A robot's load plate turns on a slewing bearing, and this part drives it. Heights are from the top of the carriage; radii are from the turning axis.

- Bearing's outer ring: 225 mm f7, top at 24 mm, with eight M8 threads on a 200 mm circle. The inner ring is fixed, and its top is at 22 mm.
- Load plate: underside at 30 mm. Its eight screws go down into those threads and should clamp your part too.
- Pinion: 20 teeth, module 2.5, 20 degrees, 46 HRC, teeth from 8 to 26 mm high, axis at 175 mm.
- A camera looks up the axis: keep 110 mm clear.
- An inductive sensor at 135 mm radius, its face 9 mm high and its range 2 mm, must find one home position.
- A fixed wall stands 156 mm from the axis at its nearest.

Rated torque is 230 Nm, with peaks of 370. The plate carries 600 kg, up to 100 mm off centre. Fitters must be able to get the part off its seat. 1,500 a year.

The pinion's axis sets the teeth: 2 × 175 / 2.5 − 20 = 120, a ratio of 6. The gear is 20 mm high, from 10 to 30 mm, and meshes over 16 mm.

It caps the bearing. A recess 14 mm deep takes the outer ring, and the 6 mm left above is clamped between plate and bearing. Only the top 4 mm of the recess is a close seat, at 225.04 mm; below it the bore opens to 229, so the gear can't cock as it goes on. Two M6 threads jack it off.

At 230 Nm the teeth carry 230 / 0.15 = 1,530 N, about 700 MPa on the flanks before shock factors. That is too much for soft C45, so the hobbed teeth are induction hardened. The seat is ground last, true to the teeth.

The eye is 112 mm, just outside the camera's view. A single 10 mm hole at 135 mm radius marks home. Eight 6.6 mm holes clamp the blank for machining.

CAD program (build123d, mm):

```python
"""Ring gear. Caps the slewing bearing's outer ring, and lines the camera's hole. Its flanks are induction hardened.
It is drawn with its underside on z = 0, which lies 10 mm above the top of the carriage; PLATE_Z, CARRIAGE_Z and what follows from them are heights above the floor."""

import math
from build123d import *

CLEAR = {3: 3.4, 4: 4.5, 5: 5.5, 6: 6.6, 8: 9, 10: 11}  # ISO 273 clearance holes
LEAD_IN = 0.5
SIDES = (1, -1)  # right, left
ON_Z = (Align.CENTER, Align.CENTER, Align.MIN)
PLATE_Z = 235
EYE_D = 110
PLATE_PCD = 200
PLATE_SCREWS = 8
JACK_M = 6
CARRIAGE_Z = 193
CARRIAGE_T = 12
CARRIAGE_TOP = CARRIAGE_Z + CARRIAGE_T
SLEW_OD = 225
SLEW_B = 22
SLEW_STEP = 2
SEAT_OVER = 0.04
SLEW_TOP = CARRIAGE_TOP + SLEW_B + SLEW_STEP
MODULE = 2.5
GEAR_TEETH = 120
GEAR_W = 20
BACKLASH = 0.1
GEAR_SEAT = SLEW_OD + SEAT_OVER
GEAR_EYE = EYE_D + 2
GEAR_MOUTH, GEAR_FIT_L = SLEW_OD + 4, 4  # the gear's seat is short, so that it can't cock
GEAR_Z = PLATE_Z - GEAR_W
HOME_R, HOME_ANGLE, HOME_D, GEAR_CLAMP_PCD = 135, -60, 10, 244


def polar(radius, angle):
    return radius * math.cos(math.radians(angle)), radius * math.sin(math.radians(angle))


def circle_of(pcd, count, start=0, centre=(0, 0)):
    return [(centre[0] + x, centre[1] + y) for x, y in (polar(pcd / 2, start + k * 360 / count) for k in range(count))]


def polygon(points, radius=0, plane=Plane.XY):
    with BuildSketch(plane) as shape:
        with BuildLine():
            Polyline(*points, close=True)
        make_face()
        if radius:
            fillet(shape.vertices(), radius)
    return shape.sketch


def turned(*points, mode=Mode.ADD):
    """Revolves a half section of (radius, z) about z."""
    revolve(polygon(points, plane=Plane.XZ), Axis.Z, mode=mode)


def rod(d, z0, z1, at=((0, 0),), mode=Mode.ADD):
    with Locations(*[(x, y, z0) for x, y in at]):
        Cylinder(d / 2, z1 - z0, align=ON_Z, mode=mode)


def holes(d, z0, z1, at=((0, 0),)):
    rod(d, z0, z1, at, Mode.SUBTRACT)


def bored(d, z, depth, at=(0, 0)):
    """A bore with a lead-in, from the face at z to that depth below it (negative: above)."""
    c = math.copysign(LEAD_IN, depth)
    with BuildPart(mode=Mode.PRIVATE) as bore:
        turned((0, z), (d / 2 + LEAD_IN, z), (d / 2, z - c), (d / 2, z - depth), (0, z - depth))
    with Locations(at):
        add(bore.part, mode=Mode.SUBTRACT)


def gear_outline(teeth):
    """Involute teeth of 20 degrees, one of them on +x."""
    pitch_r = MODULE * teeth / 2
    base_r, root_r, tip_r = pitch_r * math.cos(math.radians(20)), pitch_r - 1.25 * MODULE, pitch_r + MODULE
    involute = lambda r: math.degrees(math.tan(math.acos(base_r / r)) - math.acos(base_r / r))
    half = lambda r: 90 / teeth - math.degrees(BACKLASH / 2 / pitch_r) + involute(pitch_r) - involute(max(r, base_r))
    flank = (max(root_r, base_r), pitch_r, tip_r)
    edges = []
    for k in range(teeth):
        at = lambda r, side, tooth=k: polar(r, tooth * 360 / teeth + side * half(r))
        for side in SIDES:
            edges.append(Edge.make_three_point_arc(*[at(r, side) for r in flank]))
            if root_r < base_r:
                edges.append(Edge.make_line(at(root_r, side), at(base_r, side)))
        edges += [Edge.make_line(at(tip_r, -1), at(tip_r, 1)), Edge.make_line(at(root_r, 1), at(root_r, -1, k + 1))]
    return Face(Wire(edges))


HOME_SPOT = polar(HOME_R, HOME_ANGLE)
GEAR_JACKS = circle_of(PLATE_PCD, 2, 180 / PLATE_SCREWS)  # two threads, to press the ring gear off the bearing
GEAR_CLAMPS = circle_of(GEAR_CLAMP_PCD, 8, 22.5)
GEAR_MOUTH_L = SLEW_TOP - GEAR_Z - GEAR_FIT_L

with BuildPart() as gear:
    extrude(gear_outline(GEAR_TEETH), GEAR_W, dir=(0, 0, 1))
    bored(GEAR_MOUTH, 0, -GEAR_MOUTH_L)
    bored(GEAR_SEAT, GEAR_MOUTH_L, -GEAR_FIT_L)
    holes(JACK_M, 0, GEAR_W, GEAR_JACKS)
    holes(GEAR_EYE, 0, GEAR_W)
    holes(CLEAR[6], 0, GEAR_W, GEAR_CLAMPS)
    holes(CLEAR[8], 0, GEAR_W, circle_of(PLATE_PCD, PLATE_SCREWS))
    holes(HOME_D, 0, GEAR_W, [HOME_SPOT])

result = gear.part
```
